Two of these carry a box of drive electronics between the girders of a travelling carriage. Measure from the carriage's middle plane and the level of the box's underside.

- The girders' inner faces are 200 mm to each side. Their lower edges are 84 mm above the box's underside, and they are 150 mm high.
- The box is 300 mm wide across the carriage and weighs 15 kg. Each hanger takes two of its M6 threads, which open downward 110 mm to each side of the middle.
- A toothed rack passes 35 mm below the box's underside and must stay clear.
- The carriage jolts over track joints and stands outdoors.
- The box's screws must come undone from below with a plain screwdriver or key; the box then lifts out upward between the girders. At one end of the carriage's travel both hangers stand past the end of the rack, the nearer one's screws by 311 mm.
- We build 80 a year.

The box hangs lower than the girders, so the hanger is a U: down from one girder, under the box and up to the other. I laser-cut a 30 mm strip of 6 mm S235 and bend it twice. Two bends in one strip replace three pieces and their welds.

Its outer faces are 400 mm apart and lie against the girders, with 70 mm of overlap for the welds. The strip's underside is 6 mm below the box, which leaves 29 mm above the rack. Two 6.6 mm holes take the box's screws from below. Over the rack only about 26 mm is left under their heads, too little for a screwdriver, so run the carriage to the end where the hangers stand past the rack, and lock the supply off, before you reach under.

Half the box is 74 N, or 37 N at each screw, about 87 mm from the nearer leg. That is 3.2 N m, on a section of 140 mm³ across the screw hole: 23 MPa, so there is plenty in hand for jolts. The hanger is painted with the carriage.

The model, in CadQuery:

```python
"""Panel hanger. X = 0 is the carriage's middle plane; Z counts from the floor, and the box's underside is at Z = 620."""

import cadquery as cq

CLEAR = {3: 3.4, 4: 4.5, 5: 5.5, 6: 6.6, 8: 9, 10: 11, 12: 13.5, 16: 17.5}
TRACK_WIDE = 300
RAIL_H = 35
ROLLER_GAP = 3
ROLLER_PLATE = 12
BOX_SCREW = (110, 160)
HOOD_Z = (570, 856)
COVER_T = 2
Y_CHEEK = TRACK_WIDE / 2 + RAIL_H + ROLLER_GAP
GIRDER_X, GIRDER_TOP = Y_CHEEK + ROLLER_PLATE, HOOD_Z[1] - COVER_T
HANGER_W = 30
HANGER_T = 6
Y_PANEL_Z = 620


def trough(x, low, top, radius):
    """A block from low to top, x to either side, with its two lower edges rounded."""
    return (
        cq.Workplane("XY", origin=(0, 0, low))
        .box(2 * x, HANGER_W, top - low, centered=(True, True, False))
        .faces("<Z")
        .edges("|Y")
        .fillet(radius)
    )


# the inner radius of the bent sheet is one thickness
top = GIRDER_TOP - 80
outside = trough(GIRDER_X, Y_PANEL_Z - HANGER_T, top, 2 * HANGER_T)
inside = trough(GIRDER_X - HANGER_T, Y_PANEL_Z, top, HANGER_T)

result = (
    outside.cut(inside)
    .copyWorkplane(cq.Workplane("XY", origin=(0, 0, Y_PANEL_Z)))
    .pushPoints([(side * BOX_SCREW[0], 0) for side in (-1, 1)])
    .hole(CLEAR[6], HANGER_T)
)
```
